Design the piece that joins a hose to a spray valve at the lower end of a hanging tube. It also carries the valve and its nozzles, less than 0.2 kg.

Count from the tube's lower end. The tube is 16 mm outside and 12 mm inside, with two opposed M3 threads 8 mm up. The hose, 8 mm outside and 6 mm inside, comes down within the tube. It is pulled out below, pushed on by hand and fed back in. The valve underneath is 18 mm across and has a G1/4 female inlet, 9.1 mm deep, with a flat seal, 11.4 x 5 x 2 mm, at its bottom. Its top face should sit 2 mm below the tube.

The valve is screwed tight first. Only then is the head turned to its proper direction and fixed, so any angle must be possible. It passes 0.83 l/min of pesticide at up to 3.5 bar. 1,800 a year.

Everything here is round about one axis, so this is a single turned part. Stainless 303 cuts cleanly and is passivated; how it stands up to pesticide and fertiliser is to be tested.

At the top are two barbs of 6.8 mm on a 6 mm root, which stretch the 6 mm hose by 13 %. Both are tapered on their upper sides. On the lower one, a square step 0.4 mm high would catch the hose's end as it is pushed on, so a cone leads up to it, from 6 mm across at 6.5 mm below the tip to 6.8 mm across at 8 mm. At 3.5 bar the liquid pushes the hose off with about 13 N; a pull test must confirm the grip. The 4 mm bore keeps the flow to 1.1 m/s.

Below them an 11.9 mm shank, 18 mm long, guides the nipple in the tube. A groove 3.4 mm wide runs round it at the height of the M3 threads. Set screws can bear there at any angle, and they also stop the head from dropping.

A collar, 18 mm across and 2 mm thick, bears on the tube's end and gives the valve its stop. The G1/4 thread below is 7.5 mm long with its 2 mm relief. Its flat end presses on the seal.

The model, in FreeCAD:

```python
"""Rod nipple. Hangs the valve in the rod. The hose is drawn down through the rod and pushed over the barbs before the nipple goes in; two set screws bear in its groove. The rod is the brief's tube; heights count from a point 155 mm above its lower end, and z points up."""

import FreeCAD as App
import Part
from FreeCAD import Vector

LEAD_IN = 0.5
ROD_BORE = 12
ROD_END = -155
ROD_PIN_Z = -147
VALVE_D = 18
NIPPLE_TIP, NIPPLE_TOP, NIPPLE_COLLAR, NIPPLE_BORE, NIPPLE_PLAY, NIPPLE_GROOVE = -121, -137, 2, 4, 0.1, (10.4, 3.4)
BARB_D, BARB_ROOT, BARB_NOSE, BARB_GROOVES = 6.8, 6, (5.2, 3), ((4, 6.5), (9.5, 16))  # for the 8 x 6 hose; the grooves count from the tip
BARB_CONE = 1.5  # the length over which the lower barb rises from the first groove, so that the hose's end doesn't catch on it
INLET_THREAD = (13.16, 1.337, 7.5)
INLET_RELIEF = (11, 2)
VALVE_TOP = ROD_END - NIPPLE_COLLAR
NIPPLE_END = VALVE_TOP - INLET_THREAD[2]


def turned(*profile):
    """A solid about z from its (radius, height) corners."""
    points = [Vector(x, 0, z) for x, z in profile]
    face = Part.Face(Part.makePolygon(points + points[:1]))
    return face.revolve(Vector(0, 0, 0), Vector(0, 0, 1), 360)


(size, _, _), (relief, run_out), (groove, wide) = INLET_THREAD, INLET_RELIEF, NIPPLE_GROOVE
r, bore, crest, root = (ROD_BORE - NIPPLE_PLAY) / 2, NIPPLE_BORE / 2, BARB_D / 2, BARB_ROOT / 2
(near_1, far_1), (near_2, far_2) = BARB_GROOVES
cone_top = NIPPLE_TIP - far_1
nipple = turned(
    (bore, NIPPLE_TIP), (BARB_NOSE[0] / 2, NIPPLE_TIP), (crest, NIPPLE_TIP - BARB_NOSE[1]),
    # barbs
    (crest, NIPPLE_TIP - near_1), (root, NIPPLE_TIP - near_1), (root, cone_top), (crest, cone_top - BARB_CONE),
    (crest, NIPPLE_TIP - near_2), (root, NIPPLE_TIP - near_2), (root, NIPPLE_TIP - far_2),
    # shank, with the groove for the set screws
    (r - LEAD_IN, NIPPLE_TOP), (r, NIPPLE_TOP - LEAD_IN),
    (r, ROD_PIN_Z + wide / 2), (groove / 2, ROD_PIN_Z + wide / 2),
    (groove / 2, ROD_PIN_Z - wide / 2), (r, ROD_PIN_Z - wide / 2), (r, ROD_END),
    # collar
    (VALVE_D / 2, ROD_END), (VALVE_D / 2, VALVE_TOP),
    # relief and thread
    (relief / 2, VALVE_TOP), (relief / 2, VALVE_TOP - run_out), (size / 2, VALVE_TOP - run_out),
    (size / 2, NIPPLE_END + 1), (size / 2 - 1, NIPPLE_END), (bore, NIPPLE_END),
)

result = nipple
Part.show(result)
```
